- Mounts a small servo motor in a robot's wrist and lets the fitter tension its toothed belt.
- Datum: the motor's axis, on the floor of a milled aluminium pocket. u runs along the belt, v across it.
- Four M5 threads in the floor at u ±23, v ±39.5 mm. The pocket's walls are at v ±47 mm.
- The motor hangs through a window in the floor, 72 mm along u and 66 mm across, with its flange level with the floor.
- Motor: 60 mm square, pilot 50 mm in diameter and 3 mm high, four clearance holes for M5 on 70 mm at 45°, screwed from behind.
- Belt adjustment: 5 mm in all. Peak belt pull: 234 N.
- The pulley's flange turns 14.5 mm above the floor.
- 1,200 a year, two per arm.

The motor is screwed from behind, so the plate needs threads of its own. Mild steel 6 mm thick gives an M5 more than one diameter of thread. The outline, bore and slots are laser-cut, the four threads are tapped in a jig, and the plate is zinc-plated.

It measures 72 x 92 mm. Across the belt it leaves 1 mm to each pocket wall and rests on the strips of floor beside the window. The 50.4 mm hole locates the motor's pilot.

Tension is set by four slots, 5.5 mm wide and 10.5 mm long, which lie along the belt and allow the 5 mm of travel. Friction then holds the setting. Four screws at about 6.5 kN and a coefficient of 0.15 resist 3,900 N, far more than the belt's 234 N.

Washers and screw heads end about 12 mm above the floor, below the pulley's flange.

The part in build123d (millimetres):

```python
"""Motor plate."""

import math
from collections import namedtuple
from build123d import *

Z = Vector(0, 0, 1)


def oblong(u0, u1, v0, v1, radius):
    return [(u0, v0, radius), (u1, v0, radius), (u1, v1, radius), (u0, v1, radius)]


def polar(radius, angle):
    return radius * math.cos(math.radians(angle)), radius * math.sin(math.radians(angle))


def circle_of(count, pcd, first=0):
    return [polar(pcd / 2, first + 360 * k / count) for k in range(count)]


def corners_of(width, height, u=0, v=0):
    return [(u + a * width / 2, v + b * height / 2) for a, b in ((1, 1), (-1, 1), (-1, -1), (1, -1))]


def on(axis, level, points, centre=(0, 0, 0)):
    """Points (u, v) in the plane across an axis: u, v are y, z across x; x, z across y; x, y across z."""
    return [Vector({"X": (level, u, v), "Y": (u, level, v), "Z": (u, v, level)}[axis]) + Vector(centre) for u, v in points]


Metric = namedtuple("Metric", "pitch core clearance counterbore head key")
METRIC = {3: Metric(0.5, 2.5, 3.4, 6.5, 5.5, 2.5), 4: Metric(0.7, 3.3, 4.5, 8, 7, 3), 5: Metric(0.8, 4.2, 5.5, 10, 8.5, 4), 6: Metric(1, 5, 6.6, 11, 10, 5),
          8: Metric(1.25, 6.8, 9, 15, 13, 6), 10: Metric(1.5, 8.5, 11, 18, 16, 8), 12: Metric(1.75, 10.2, 13.5, 22, 18, 10)}
POINT = 0.3  # a drill's point, in diameters
Holes = namedtuple("Holes", "name kind spots out d depth sink_d sink fine", defaults=(0, 0, 0))  # spots lie on the face that bears; out points to the tool; fine: the pitch, if not coarse
Key = namedtuple("Key", "shaft wide hub")  # DIN 6885; hub: from the axis to the floor of the hub's slot
KEY_14 = Key(14, 5, 9.3)


def tapped(name, size, spots, out, depth, sink=0):
    return Holes(name, "tap", spots, out, size, depth, METRIC[size].counterbore if sink else 0, sink)


def drill_of(holes):
    """Diameter and depth of the drill that opens these holes."""
    if holes.kind == "tap":
        return holes.d - holes.fine if holes.fine else METRIC[holes.d].core, holes.depth + 2 * (holes.fine or METRIC[holes.d].pitch)
    return (round(holes.d - (0.2 if holes.d < 13 else 0.5), 1), holes.depth + 1) if holes.kind == "ream" else (holes.d, holes.depth)


Frame = namedtuple("Frame", "side pilot pilot_high pcd screw flange collar shaft key")
FRAME_60 = Frame(60, 50, 3, 70, 5, 8, 4, 30, KEY_14)
SMALL_MOTOR_BOLTS = circle_of(4, FRAME_60.pcd, 45)
MOTOR_PLATE, MOTOR_PLATE_THICK, MOTOR_PLATE_BOLTS, SLOT_TRAVEL = oblong(-36, 36, -46, 46, 6), 6, corners_of(46, 79), 5


def outline(points, plane=Plane.XY):
    """A face through points (u, v); a third number rounds that corner, or chamfers it if it is negative."""
    corners, spans = [Vector(*p[:2]) for p in points], []
    for k, (p, corner) in enumerate(zip(points, corners)):
        if len(p) == 2:
            spans.append([corner])
            continue
        a, b = ((other - corner).normalized() for other in (corners[k - 1], corners[(k + 1) % len(corners)]))
        if p[2] < 0:
            spans.append([corner - a * p[2], corner - b * p[2]])
            continue
        half = math.acos(a.dot(b)) / 2
        leg, rise = p[2] / math.tan(half), p[2] / math.sin(half) - p[2]
        spans.append([corner + a * leg, corner + (a + b).normalized() * rise, corner + b * leg])
    edges = []
    for span, following in zip(spans, spans[1:] + spans[:1]):
        edges += [(Edge.make_three_point_arc if len(span) == 3 else Edge.make_line)(*span)] if len(span) > 1 else []
        edges += [Edge.make_line(span[-1], following[0])] if (span[-1] - following[0]).length > 1e-6 else []
    return plane * Face(Wire(edges))


def half_section(points, axis="Z", origin=(0, 0, 0)):
    """The face (radius, height) that is revolved about an axis."""
    return outline(points, {"X": Plane.ZX, "Y": Plane.ZY, "Z": Plane.XZ}[axis]).translate(origin)


def drilled(*groups):
    """What drills, taps and reamers take out: threads at their major diameter, the drill's point below."""
    cutters = []
    for h in groups:
        drill, deep = drill_of(h)
        wall = [(h.d / 2, 0), (h.d / 2, -h.depth)] + ([(drill / 2, -h.depth), (drill / 2, -deep)] if deep > h.depth else [])
        mouth = [(0, h.sink), (h.sink_d / 2, h.sink), (h.sink_d / 2, 0)] if h.sink else [(0, 0)]
        one = Solid.revolve(half_section([*mouth, *wall, (0, -deep - POINT * drill)]), 360, Axis.Z)
        cutters += [one.moved(Plane(spot, z_dir=h.out).location) for spot in h.spots]
    return cutters


def plate(shape, thick, holes=(), windows=(), cut=()):
    """A flat piece: its outline, round holes (diameter, points), windows, and holes that are drilled afterwards."""
    with BuildPart() as p:
        with BuildSketch():
            add(outline(shape)) if isinstance(shape, list) else Circle(shape / 2)
            for d, points in holes:
                with Locations(*points):
                    Circle(d / 2, mode=Mode.SUBTRACT)
            for window in windows:
                add(outline(window), mode=Mode.SUBTRACT)
        extrude(amount=thick)
        if cut:
            add(drilled(*cut), mode=Mode.SUBTRACT)
    return p.part


MOTOR_PLATE_HOLES = tapped("motor screws", 5, on("Z", MOTOR_PLATE_THICK, SMALL_MOTOR_BOLTS), Z, MOTOR_PLATE_THICK + 2)


def centred(wide, high, radius, u=0, v=0):
    return oblong(u - wide / 2, u + wide / 2, v - high / 2, v + high / 2, radius)


Flat = namedtuple("Flat", "shape thick holes windows", defaults=((), ()))
M4_HOLE, M5_HOLE, M6_HOLE = (METRIC[size].clearance for size in (4, 5, 6))
SLOTTED_PLATE = Flat(MOTOR_PLATE, MOTOR_PLATE_THICK, [(FRAME_60.pilot + 0.4, [(0, 0)])], [centred(SLOT_TRAVEL + M5_HOLE, M5_HOLE, M5_HOLE / 2, *at) for at in MOTOR_PLATE_BOLTS])

result = plate(*SLOTTED_PLATE, [MOTOR_PLATE_HOLES])
```
